Small ball bearings press on both faces of a saw band and hold it upright. Each pair of bearings sits on one pin, which hangs from the roof of a steel guide head. The pin must let the fitter move its bearings up to 0.7 mm toward the band or away from it, from below, and then stay put.

Downward from the roof:

- bearing, 10 bore, 26 outside, 8 wide: from 2 to 10
- spacer ring: 10 to 22
- second bearing of the same size: 22 to 30

Upward, the head has an 8 mm hole, 16 deep, with an M5 grub screw from the side at 7.

The twisted band pushes one bearing sideways with up to 500 N, in the worst case the lower one. Coolant and fine chips reach everything. Four pins per saw make 1200 a year.

Adjusting and holding can be one feature if the pin is eccentric. Its 8 mm shank stands 0.75 off the axis of the bearings' seat, so a quarter turn either way moves the bearings by 0.75. The grub screw then locks the shank, which is 14 long.

The seat is 10.01, a light press fit, and 30 long. A head 14 across and 3 thick carries the lower bearing by its inner ring only. A screwdriver slot in the head turns the pin from below.

The shank is the weak place. With 500 N at the lower bearing, 26 mm down, it bends with 13 N m, or 262 N/mm². C45 yields at about 340, mild steel at 235, so C45 it is.

Seat and head are turned from bar first, and the shank follows in offset soft jaws.

The model, in FreeCAD:

```python
"""Roller pin. An eccentric: turned by the slot in its head, it sets the bearings to the band.

z = 0 is the middle of the band's width, and the guide head's roof is at z = 20; x runs along the band.
"""

import FreeCAD as App
import Part
from FreeCAD import Vector

PRESS = 0.03
GUIDE_BEARING = (10, 26, 8)
ECCENTRIC, ROLLER_ROOF, PIN_SHANK, ROLLER_PIN_HEAD = 0.75, 20, (8, 14), (14, 3)
GUIDE_BEARING_Z = (-10, 10)  # two on each pin, over 28 of the band's width

(head, height), seat = ROLLER_PIN_HEAD, GUIDE_BEARING_Z[0]

pin_head = Part.makeCylinder(head / 2, height, Vector(0, 0, seat - height))
journal = Part.makeCylinder((GUIDE_BEARING[0] + 0.01) / 2, ROLLER_ROOF - seat, Vector(0, 0, seat))
shank = Part.makeCylinder((PIN_SHANK[0] - PRESS) / 2, PIN_SHANK[1], Vector(ECCENTRIC, 0, ROLLER_ROOF))

# The slot runs out past the head on both sides and below
slot = Part.makeBox(2, head + 2, height / 2 + 1, Vector(-1, -head / 2 - 1, seat - height - 1))

result = pin_head.multiFuse([journal, shank]).removeSplitter().cut(slot)
Part.show(result)
```
